A field carrier's electrics sit in a pan under its deck, and this part closes the pan against rain and must come off to the right with the deck in place. With z 0 at the frame rails' tops, the pan's rim lies at z 69, its right wall at y -174 and its ends at x -107 and 182, while on the left a flange runs out to y 202 above the switches. Threaded M4 spacers stand 4 mm proud of the right wall at x -85 and 70, z 31, and of the rim at x -90, 37.5 and 165, y 194. A foam strip 6 mm thick is glued inside and squeezed to 4 mm. The deck's tubes hang at z 85.5, and 100 are needed a year.

To leave sideways under the deck, the cover can't have a wall on the left. It is a roof with three walls, folded from 2 mm 5052 aluminium, and the pan's own left side closes the fourth. The top lies at z 75, so there are 10.5 mm to lift it; the foam is free of the rim after 2 mm.

The roof and the end walls run to y 202, out over the switches. The walls end 6 mm above the rails, so they pass over them as the cover is drawn out. Inside, the end walls keep 6 mm from the pan. The right wall and roof rest on the spacers, which keep the foam 4 mm thick however hard the screws are turned. The right wall's foot has a 12 mm outward lip. Cut edges are broken by 0.3 mm and the piece is powder coated.

The model, in build123d:

```python
"""Box cover. Here z 0 lies 360 below the frame rails' tops."""

from build123d import *

Y = Vector(0, 1, 0)
Z = Vector(0, 0, 1)
CLEAR = {3: 3.4, 4: 4.5, 5: 5.5, 6: 6.6, 8: 9, 10: 11, 12: 13.5}  # ISO 273, medium
EDGE_BREAK = 0.3  # on the cut edges of pieces that are too large for the tumbler
SHEET_T, BOX_XS, BOX_Y, BOX_TOP, COVER_FOOT, COVER_LIP = 2, (-115, 190), 180, 435, 366, 12
COVER_Y = 202  # it is lifted off the rim and drawn out to the right; on the left it roofs key switch and charge socket
BOX_SCREW_XS = (-85, 70)
BOX_SCREW_Z = 391
ROOF_SCREWS = [(x, COVER_Y - 8) for x in (-90, 37.5, 165)]


def side_plane(y=0):
    """Sketches in x and z; extrudes toward -y."""
    return Plane.XZ.offset(-y)


def rod(d, start, way, length):
    return Solid.make_cylinder(d / 2, length, Plane(start, z_dir=way))


def folded(plane, points, t, width, radius=None):
    """Sheet folded along the middle line through points, width long from the plane; the inside radius is t if none is given."""
    with BuildPart() as p:
        with BuildSketch(plane):
            with BuildLine() as line:
                FilletPolyline(*points, radius=(radius or t) + t / 2)
            trace(line.edges(), line_width=t)
        extrude(amount=width)
    return p.part


def brushed(sheet, t):
    """A sheet piece with its cut edges broken on both sides, round holes apart."""
    cut_faces = sheet.faces().filter_by(lambda face: 2 * face.area < t * face.outer_wire().length)
    cut_edges = cut_faces.edges().filter_by(lambda edge: not edge.is_closed)
    return chamfer([edge for face in sheet.faces() if face not in cut_faces for edge in face.edges() if edge in cut_edges], EDGE_BREAK)


t, z, bend = SHEET_T, BOX_TOP - SHEET_T / 2, 2 * SHEET_T
(x0, x1), y, lip = BOX_XS, BOX_Y - t / 2, COVER_FOOT + t / 2
with BuildPart() as p:
    add(folded(Plane.YZ.offset(x0 + bend), [(-BOX_Y - COVER_LIP, lip), (-y, lip), (-y, z), (COVER_Y, z)], t, x1 - x0 - 2 * bend))
    add(folded(side_plane(COVER_Y), [(x0 + t / 2, COVER_FOOT), (x0 + t / 2, z), (x1 - t / 2, z), (x1 - t / 2, COVER_FOOT)], t, COVER_Y + BOX_Y - bend))
    add([rod(CLEAR[4], (x, -BOX_Y, BOX_SCREW_Z), Y, t) for x in BOX_SCREW_XS], mode=Mode.SUBTRACT)
    add([rod(CLEAR[4], (*c, BOX_TOP), -Z, t) for c in ROOF_SCREWS], mode=Mode.SUBTRACT)

result = brushed(p.part, t)
```
